Water and air hoses run lengthwise under the vessels of a coating cabinet, and they need something to be tied to. Design that support; we build 12 cabinets a year, with one in each.

Measure from the end of the frame and from its long side. Four cross beams, each 50 mm wide with their undersides level, are centred 25, 450, 1,111 and 1,665 mm from the end. The support hangs from these. The hoses follow two lanes, 73 and 128 mm in from the side. The frame's side rail takes up the first 50 mm. A strip for crossing hoses joins ours 133 mm in from the side, 85 to 135 mm from the end.

The fuller lane holds ten 8 mm water hoses, about 0.6 kg/m when filled. Cable ties go round hoses and support together, every 170 mm. The support stays in the frame for good.

Two lanes and four beams suggest a ladder: a strip along each lane, and a rung under each beam. It is laser-cut in one piece from 5 mm S235 plate, so the lanes keep their spacing without any joints, and it is welded under the beams.

The strips are 10 mm wide, so a cable tie closes easily round strip and hoses. The longest free strip is 631 mm. Hoses and steel together weigh about 1 kg/m, which gives 0.0098 N/mm x 631² / 8 = 490 N mm. Over a 10 x 5 mm section that is 12 MPa.

The rungs are 30 mm wide. Centred on a 50 mm beam, each leaves 10 mm of beam on either side for the weld. Overall the ladder is 65 x 1,670 mm, and its outer edge stays 18 mm clear of the side rail. It is powder-coated with the frame.

The model, in FreeCAD:

```python
"""Hose ladder.

x runs toward the long side from which the brief measures, which lies at x = 1398; y runs from the frame's end, and z = 0 is the ladder's underside.
"""

import FreeCAD as App
import Part
from FreeCAD import Vector

LENGTH = 2282
TUBE = 50
MID_Y = 1111
BEAM_YS = (450, MID_Y, 1665)
LADDER_T, LADDER_STRIP, LADDER_RUNG = 5, 10, 30
PILOT_X, WATER_X = HOSE_LANES = 1270, 1325


def block(x0, x1, y0, y1, z0, z1):
    return Part.makeBox(x1 - x0, y1 - y0, z1 - z0, Vector(x0, y0, z0))


def pocket(x0, x1, y0, y1, radius, z0, z1):
    """A block with round upright corners."""
    box = block(x0, x1, y0, y1, z0, z1)
    upright = [e for e in box.Edges if e.BoundBox.ZLength > (z1 - z0) / 2]
    return box.makeFillet(radius, upright)


lanes = HOSE_LANES
rungs = (TUBE / 2, *BEAM_YS)

ladder = block(lanes[0] - LADDER_STRIP / 2, lanes[-1] + LADDER_STRIP / 2, rungs[0] - LADDER_RUNG / 2, rungs[-1] + LADDER_RUNG / 2, 0, LADDER_T)
for x0, x1 in zip(lanes, lanes[1:]):
    for y0, y1 in zip(rungs, rungs[1:]):
        ladder = ladder.cut(pocket(x0 + LADDER_STRIP / 2, x1 - LADDER_STRIP / 2, y0 + LADDER_RUNG / 2, y1 - LADDER_RUNG / 2, 8, 0, LADDER_T))

result = ladder
Part.show(result)
```
